In a small 230/400 V motor, enamelled copper wire lies in the slots of a steel core, and this piece keeps the wire off the steel. The core is 62 mm long. Measured from the motor's axis, a slot is 5.8 mm wide at 29 mm and 10.2 mm wide at 41 mm, with corners of 1.5 mm radius. Its mouth toward the axis is 2.2 mm wide, and the wire is pulled in through it. A separate wedge then slides inside this piece and shuts the mouth. All wire in a slot belongs to one coil, and the whole is varnished afterwards. A motor has 18 slots, so 360,000 pieces are needed a year.

The piece must insulate and yet take little room from the copper. Polyester film 0.25 mm thick does both, and it is die cut flat and folded hot to the shape of the slot, a cheap way to make 360,000 a year.

It follows all four sides of the slot, including the lips beside the mouth, where the wire would otherwise scrape over a steel edge. Only the 2.2 mm mouth stays open for the wire; the wedge closes it later.

The liner is 68 mm long, so a cuff of 3 mm stands out at each end of the core. There the coils turn over the sharp end of the stack, and a liner cut flush would leave the wire against bare steel. One coil per slot means that no divider is needed inside.

The model, in CadQuery:

```python
"""Slot liner."""

import cadquery as cq

CORE_LEN = 62
SLOT_IN = 29
SLOT_OUT = 41
SLOT_WIDTHS = (5.8, 10.2)
SLOT_R = 1.5
SLOT_MOUTH = 2.2
LINER_T = 0.25
LINER_CUFF = 3


def slot(length):
    """A stator slot that lies along +y, as a solid of the given length."""
    inner, outer = SLOT_WIDTHS
    return (
        cq.Workplane("XY")
        .polyline([(-inner / 2, SLOT_IN), (inner / 2, SLOT_IN), (outer / 2, SLOT_OUT), (-outer / 2, SLOT_OUT)])
        .close()
        .extrude(length)
        .edges("|Z")
        .fillet(SLOT_R)
    )


LINER_LEN = CORE_LEN + 2 * LINER_CUFF

mouth = cq.Workplane("XY").center(0, SLOT_IN).rect(SLOT_MOUTH, 2).extrude(LINER_LEN)
liner = slot(LINER_LEN).faces("|Z").shell(-LINER_T).cut(mouth)

result = liner
```
